Job: trim the outside of a door-mounted filter fan and keep its tipping grille in place. Datum: fan axis and the door's outer face, z inward, mm.
- Housing flange 315.2 square with its front at z = -5. Barbs 8 wide stand out 1 and catch at z = -3: at x = ±40, ±108 on the ends and y = -108, -25, 70 on the sides.
- Grille 277.4 wide, from y = -139.4 to 139. Pins 4.8 across at y = -136.9, z = -2.3, from x = ±138.7 to ±141.9. The housing's pocket, 284.6 wide, holds the pins from below at y = -139.5 and from behind at z = 0.4.
- Grille catches at x = ±40.5 hold behind this part, with 45° faces up to y = 141.5, z = -3.2. Ears 12 wide at x = ±127 reach y = 142.5.
- The grille falls open to 35°; its lugs then land on this part's back, 20 to 25 from the pins.
- Water leaves the flange at x = ±83.5, over a width of 25.
- At most 10 proud of the door; removable for service.
- 20,000 a year.

This is a shallow tray with a large window, so I mould it in flame-retardant ABS with 2 mm walls. The face is 320 mm square and 7 mm proud, and its rim reaches back to the door and hides the flange.

Fourteen windows of 10 x 1.5 mm snap over the barbs. They run right through the face, so the mould opens straight, with no moving cores. A slot at the left and right of the rim takes a screwdriver for removal.

The opening is 279.4 mm, which leaves the grille 1 mm a side and gives its catches 1.8 mm to hold. Two small roofs stand over the pins and trap them. The top edge is notched for the ears. The sill falls outward, and two notches in the lower rim let the water out.

The 2 mm face catches the falling grille, but a hand leaning on the open grille could bend it for good. I accept that for a thin, light frame.

CAD program (build123d, mm):

```python
"""Design frame."""

from functools import cache
from build123d import *

DRAFT = 1
WALL = 2
UP = (Align.CENTER, Align.CENTER, Align.MIN)
FACE, FACE_CHAMFER, FRONT = 320, 7, -7
FRAME_BACK = FRONT + WALL
OPENING = 279.4
END_SNAPS, SIDE_SNAPS, FRAME_BARB_W, FRAME_BARB = (-108, -40, 40, 108), (-108, -25, 70), 8, 1
PRY_Y, DRAIN_X, DRAIN_W = 116, 83.5, 25
DRAIN_Z = (FRAME_BACK - 0.5, FRAME_BACK + 1)  # the channel between frame and flange
FLANGE = 315.2
GROOVE_Z = -3
POCKET = 284.6
SLATS = 12
SLAT_PITCH = 22.8
PIVOT_Y = -136.9
PIN_D = 5
EAR_X = 127
EAR_W = 12
EAR_TOP = 142.5


def level(z):
    return Plane.XY.offset(z)


def outline(points, mode=Mode.ADD):
    """A polygon that faces the way of its sketch."""
    points = list(points)
    area = sum(a[0] * b[1] - a[1] * b[0] for a, b in zip(points, points[1:] + points[:1]))
    return Polygon(*(points if area > 0 else points[::-1]), align=None, mode=mode)


def octagon(size, corner):
    h = size / 2
    return outline((sx * x, sy * y) for sx, sy in ((1, 1), (-1, 1), (-1, -1), (1, -1)) for x, y in ((h, h - corner), (h - corner, h))[:: sx * sy])


def drafted(width, depth, z0, z1, draft=DRAFT):
    """A block of that size at z0, which narrows toward z1."""
    with BuildPart() as block:
        with BuildSketch(level(z0)):
            Rectangle(width, depth)
        extrude(amount=z1 - z0, taper=draft)
    return block.part


def bar(points, width):
    """A profile of (y, z) points, so wide along x."""
    with BuildPart() as part:
        with BuildSketch(Plane.YZ):
            outline(points)
        extrude(amount=width / 2, both=True)
    return part.part


FRAME_SNAPS = [Rot(0, 0, turn) * Pos(x, FLANGE / 2) for turn in (0, 180) for x in END_SNAPS] + [Pos(side * FLANGE / 2, y) * Rot(0, 0, -90 * side) for side in (1, -1) for y in SIDE_SNAPS]


def drain_channels(z):  # from the housing's pocket down to the notches in the rim
    return [Pos(x, -FACE / 2) * drafted(DRAIN_W, FACE - POCKET, FRAME_BACK, z, 3) for x in (-DRAIN_X, DRAIN_X)]


def frame_eyes():  # for the housing's barbs; cored through the face in place of lifters
    eye = bar([(-0.25, FRONT), (FRAME_BARB + 0.25, FRONT), (FRAME_BARB + 0.2, GROOVE_Z + 0.05), (0, GROOVE_Z + 0.05)], FRAME_BARB_W + 2)
    return [place * eye for place in FRAME_SNAPS]


def frame_notches():
    """A screwdriver slot in each side of the rim, and two drains below."""
    return [notch for side in (1, -1) for notch in (Pos(side * FACE / 2, PRY_Y) * drafted(6, 4, 0, FRAME_BACK, 3), Pos(side * DRAIN_X, -FACE / 2) * drafted(DRAIN_W + 0.6, 6, 0, FRAME_BACK, 3))]


@cache
def make_design_frame():
    with BuildPart() as frame:
        with BuildSketch():
            octagon(FACE, FACE_CHAMFER)
        extrude(amount=FRONT, taper=DRAFT)
        with BuildSketch():
            octagon(FACE - 2 * WALL, FACE_CHAMFER - 1.2)
        extrude(amount=FRAME_BACK, taper=DRAFT, mode=Mode.SUBTRACT)
        add([drafted(OPENING, OPENING, FRAME_BACK, FRONT, -DRAFT), *frame_eyes(), *frame_notches(), *drain_channels(DRAIN_Z[0])], mode=Mode.SUBTRACT)
        add(Pos(0, -OPENING / 2, FRONT) * bar([(0.5, 0), (0.5, WALL), (-0.8, WALL), (-1.6, 0)], OPENING), mode=Mode.SUBTRACT)  # the sill falls outward, clear of the grille's heel
        with Locations((0, OPENING / 2)), GridLocations(2 * EAR_X, 0, 2, 1):  # notches for the grille's ears
            add(drafted(EAR_W + 2, 2 * (EAR_TOP + 1) - OPENING, FRAME_BACK, FRONT, -DRAFT), mode=Mode.SUBTRACT)
        with Locations((0, PIVOT_Y + PIN_D + 0.2)), GridLocations(OPENING + WALL + 0.4, 0, 2, 1):  # roofs over the grille's pins
            add(drafted(WALL, PIN_D, FRAME_BACK, 0))
        with Locations((0, 0, FRONT)), GridLocations((FACE + OPENING) / 2, SLAT_PITCH, 2, SLATS):  # grooves for looks, at the pitch of the grille's slats
            Box(14, 3, 0.5, align=UP, mode=Mode.SUBTRACT)
    return frame.part


result = make_design_frame()
```
